Requirements for the upright that carries the rear of a toy grand piano:

- Fills the 328 mm between a foot below and a mounting plate above. Heights z are from its lower end, widths u from its middle.
- The plate, 200 x 60 mm, is held by two M6 bolts that come down at u = ±30 and reach 35 mm in.
- The foot, 46 mm wide, is held by one M6 bolt that comes up at u = 0 and reaches 32 mm in. Two 8 mm wooden dowels at u = ±30 enter 19 mm and stop it turning.
- Worst load: 310 N down, a leaning child and the rear share of the weight.
- Seen from all round, so it should look light and match a white painted case.
- Made 20,000 times a year.

Routed 18 mm MDF is enough. The board is 118 mm wide at the foot and 136 mm at the plate, to take the fixings, and about 80 mm at the waist. A slot 14 mm wide and 216 mm long lightens its look and leaves two limbs of some 33 mm.

Even as a post free at its top, with the waist's section throughout, it buckles only at π² x 2,500 x 31,100 / (4 x 328²) = 1.8 kN, nearly six times the load.

The bolts end in steel cross dowels, since threads in MDF's edge would strip. These sit 28 mm from each end in 10 mm holes, drilled 15.5 mm deep from one face so that the other stays clean. The slot starts 56 mm from the ends, which keeps 12 mm of board beyond the 44 mm hole of the foot's bolt.

The outline's edges are rounded to 4 mm. Only the upper end stays square, as a seat.

The model, in CadQuery:

```python
"""Pedestal. Lies flat: the brief's u runs along x and its height z along y; z here is the board's thickness."""

import cadquery as cq

SOFT_EDGE_R = 4
CASE_Z = 365
CLEAR_M6 = 6.6
LEG_T = 18
BLIND_DEPTH = 15.5  # of the cross dowels' holes, in the board's face
CROSS_D = 10
CROSS_IN = 28
BOLT_HOLE_DEPTH = 44
DOWEL_D = 8
DOWEL_HOLE_DEPTH = 20
FOOT_H = 22
PEDESTAL_FIXINGS = (-30, 30)  # two bolts above, two dowels below
PLATE = (200, 60, 15)
PEDESTAL_H = CASE_Z - PLATE[2] - FOOT_H
PEDESTAL_EDGE = [(59, 0, 0), (44, 25, 70), (38, 130, 450), (68, PEDESTAL_H, 0)]
PEDESTAL_CROSS = [(u, PEDESTAL_H - CROSS_IN) for u in PEDESTAL_FIXINGS] + [(0, CROSS_IN)]
PIERCING_W, PIERCING_FROM = 14, 56


def mirrored(corners):
    return [(-x, y, radius) for x, y, radius in reversed(corners)]


# the board, its waist rounded
board = (
    cq.Workplane("XY")
    .polyline([c[:2] for c in PEDESTAL_EDGE + mirrored(PEDESTAL_EDGE)])
    .close()
    .extrude(LEG_T)
    .edges("|Z")
    .edges(">>Y[1]")
    .fillet(PEDESTAL_EDGE[1][2])
    .edges("|Z")
    .edges(">>Y[-2]")
    .fillet(PEDESTAL_EDGE[2][2])
)

# Both faces are rounded over. The seat, its end at the highest y, stays square.
board = board.faces("|Z").edges("not >Y").fillet(SOFT_EDGE_R)

# piercing and cross holes
front = cq.Workplane("XY", origin=(0, 0, LEG_T))
board = (
    board.copyWorkplane(front)
    .pushPoints([(0, PEDESTAL_H / 2)])
    .slot2D(PEDESTAL_H - 2 * PIERCING_FROM, PIERCING_W, 90)
    .cutThruAll()
    .copyWorkplane(front)
    .pushPoints(PEDESTAL_CROSS)
    .hole(CROSS_D, BLIND_DEPTH)
)

# holes in the upper and the lower end
upper = cq.Workplane("ZX", origin=(0, PEDESTAL_H, LEG_T / 2))
lower = cq.Workplane("XZ", origin=(0, 0, LEG_T / 2))
result = (
    board.copyWorkplane(upper)
    .pushPoints([(0, u) for u in PEDESTAL_FIXINGS])
    .hole(CLEAR_M6, BOLT_HOLE_DEPTH)
    .copyWorkplane(lower)
    .pushPoints([(0, 0)])
    .hole(CLEAR_M6, BOLT_HOLE_DEPTH)
    .copyWorkplane(lower)
    .pushPoints([(u, 0) for u in PEDESTAL_FIXINGS])
    .hole(DOWEL_D, DOWEL_HOLE_DEPTH)
)
```
